We need a face for the control panel of a grill: it covers the bare sheet and carries the temperature scales.

Origin at the panel's centre, x to the right, y up. The sheet is flat from y −34.5 to 33.4 and from x −225.9 to 225.9, between walls 455 mm apart. At each end a flange bends back between y −16 and 2; above and below it, a 1.6 mm slot beside the wall is open to the wiring.

- Rocker switch at x −97: opening 22 × 30 mm, bezel 25 × 33 mm.
- Lamps at x −59 and 49: 12 mm openings, 14 mm bezels.
- Thermostats at x −13 and 95: 6 mm spindles, each with two M4 screws 14 mm to left and right, heads 7.6 mm across, which must clamp on metal.

Each spindle carries a 38 mm knob. Its pointer starts straight down and turns 270° clockwise, from 50 to 250 °C. Greasy fingers and wet cloths rub the face daily. 3,000 a year.

A scale that is wiped every day should not rely on ink, so I engrave it. The face is 0.5 mm self-adhesive polycarbonate film, and one laser cuts the outline and engraves the ticks and figures. The marks are 0.3 mm deep and leave 0.2 mm of film.

At 451 by 66.5 mm it ends 0.4 mm inside the flat at each end and stays clear of the bends above and below, where it would lift. A film 454.6 mm wide would fit between the walls, but reach 1.4 mm past the flat at each end, where nothing holds it down. The 2 mm left at each wall is filled with neutral-cure silicone sealant once the walls are on, to keep water from the wiring.

The switch and lamp openings are 1 mm larger than those in the sheet, so the film needn't line up exactly and the bezels still cover its edges. The screw holes are 9 mm, so the 7.6 mm heads pass through and bear on metal.

Each scale has 51 ticks over 270°, one for every 4 °C. They start at a radius of 19.5 mm, just outside the knob. Every tenth is 1 mm longer; the two end ticks run out to an arc at 28 mm that frames the dial.

From ticks alone nobody could read a temperature, so 50, 90, 130, 170, 210 and 250 °C are engraved at the end ticks and the long ticks: figures 3 mm high, turned to follow the arc and centred 31 mm from the spindle. That leaves 1.35 mm to the arc and 0.75 mm to the film's lower edge. Their straight strokes are 0.3 mm wide, like the ticks. 50 and 90 have their feet outward; the other way up, 90 would read 06.

The part in CadQuery (millimetres):

```python
"""Overlay."""

import math

import cadquery as cq

WIDTH = 585
HOUSING_W = 65
WALL_JOINT = 2  # keeps the film on the flat; filled with silicone sealant once the walls are on
WALL_X = WIDTH / 2 - HOUSING_W
OVERLAY_H, OVERLAY_T = 66.5, 0.5
SWITCH_X = -97
SWITCH_HOLE = (22, 30)
KNOB_X = (-13, 95)
LAMP_X, LAMP_HOLE = [x - 46 for x in KNOB_X], 12
DIAL_SWEEP, DIAL_R, TICKS, TICK_FROM, TICK_TO, TICK_W, TICK_DEEP = 270, 28, 51, 19.5, 23, 0.3, 0.3
FIGURES = ("50", "90", "130", "170", "210", "250")  # at every tenth tick
FIGURE_R, FIGURE_H, DIGIT_W, DIGIT_PITCH = 31, 3, 1.8, 2.5
# The bars of each digit, lettered as in a seven-segment display
DIGITS = {"0": "abcdef", "1": "bc", "2": "abdeg", "3": "abcdg", "5": "acdfg", "7": "abc", "9": "abcdfg"}
SPINDLE_D = 6
THERMOSTAT_HOLES = 28


def control_holes(body, screw_hole, wider=0):
    screws = [(x + side * THERMOSTAT_HOLES / 2, 0) for x in KNOB_X for side in (-1, 1)]
    return (
        body.faces(">Z").workplane(origin=(0, 0, OVERLAY_T))
        .pushPoints([(SWITCH_X, 0)])
        .rect(SWITCH_HOLE[0] + wider, SWITCH_HOLE[1] + wider)
        .cutThruAll()
        .pushPoints([(x, 0) for x in LAMP_X])
        .circle((LAMP_HOLE + wider) / 2)
        .cutThruAll()
        .pushPoints([(x, 0) for x in KNOB_X])
        .circle(SPINDLE_D / 2 + 1)
        .cutThruAll()
        .pushPoints(screws)
        .circle(screw_hole / 2)
        .cutThruAll()
    )


def dial_ticks():
    """Angle and outer radius of each tick, clockwise from the bottom; the two end ticks close the dial's rim."""
    return [(-90 - DIAL_SWEEP * i / (TICKS - 1), DIAL_R if i in (0, TICKS - 1) else TICK_TO + (i % 10 == 0)) for i in range(TICKS)]


def figure(text):
    """A temperature, upright and centred on the origin, in strokes as wide and deep as the ticks."""
    right, top = (DIGIT_W - TICK_W) / 2, (FIGURE_H - TICK_W) / 2
    flat, tall = (DIGIT_W, TICK_W), (TICK_W, top + TICK_W)
    bars = {
        "a": (0, top, *flat), "g": (0, 0, *flat), "d": (0, -top, *flat),
        "b": (right, top / 2, *tall), "c": (right, -top / 2, *tall),
        "f": (-right, top / 2, *tall), "e": (-right, -top / 2, *tall),
    }
    strokes = cq.Workplane("XY")
    for i, digit in enumerate(text):
        middle_x = (i - (len(text) - 1) / 2) * DIGIT_PITCH
        for letter in DIGITS[digit]:
            x, y, w, h = bars[letter]
            strokes = strokes.union(
                cq.Workplane("XY", origin=(middle_x + x, y, OVERLAY_T - TICK_DEEP))
                .box(w, h, TICK_DEEP, centered=(True, True, False))
            )
    return strokes


rim_in, rim_out = DIAL_R - TICK_W / 2, DIAL_R + TICK_W / 2
middle = math.radians(-90 - DIAL_SWEEP / 2)
end = math.radians(-90 - DIAL_SWEEP)
dial = (
    cq.Workplane("XY", origin=(0, 0, OVERLAY_T - TICK_DEEP))
    .moveTo(0, -rim_out)
    .threePointArc(
        (rim_out * math.cos(middle), rim_out * math.sin(middle)),
        (rim_out * math.cos(end), rim_out * math.sin(end)),
    )
    .lineTo(rim_in * math.cos(end), rim_in * math.sin(end))
    .threePointArc(
        (rim_in * math.cos(middle), rim_in * math.sin(middle)),
        (0, -rim_in),
    )
    .close()
    .extrude(TICK_DEEP)
)
for angle, reach in dial_ticks():
    tick = (
        cq.Workplane("XY", origin=(TICK_FROM, 0, OVERLAY_T - TICK_DEEP))
        .box(reach - TICK_FROM, TICK_W, TICK_DEEP, centered=(False, True, False))
        .rotate((0, 0, 0), (0, 0, 1), angle)
    )
    dial = dial.union(tick)
for (angle, _), text in zip(dial_ticks()[::10], FIGURES):
    turn = angle + 90 if angle > -180 else angle - 90  # 50 and 90 have their feet outward, or 90 would read 06
    place = (FIGURE_R * math.cos(math.radians(angle)), FIGURE_R * math.sin(math.radians(angle)), 0)
    dial = dial.union(figure(text).rotate((0, 0, 0), (0, 0, 1), turn).translate(place))

overlay = (
    cq.Workplane("XY")
    .box(2 * (WALL_X - WALL_JOINT), OVERLAY_H, OVERLAY_T, centered=(True, True, False))
    .edges("|Z")
    .fillet(0.5)
)
overlay = control_holes(overlay, 9, wider=1)
for x in KNOB_X:
    overlay = overlay.cut(dial.translate((x, 0, 0)))

result = overlay
```
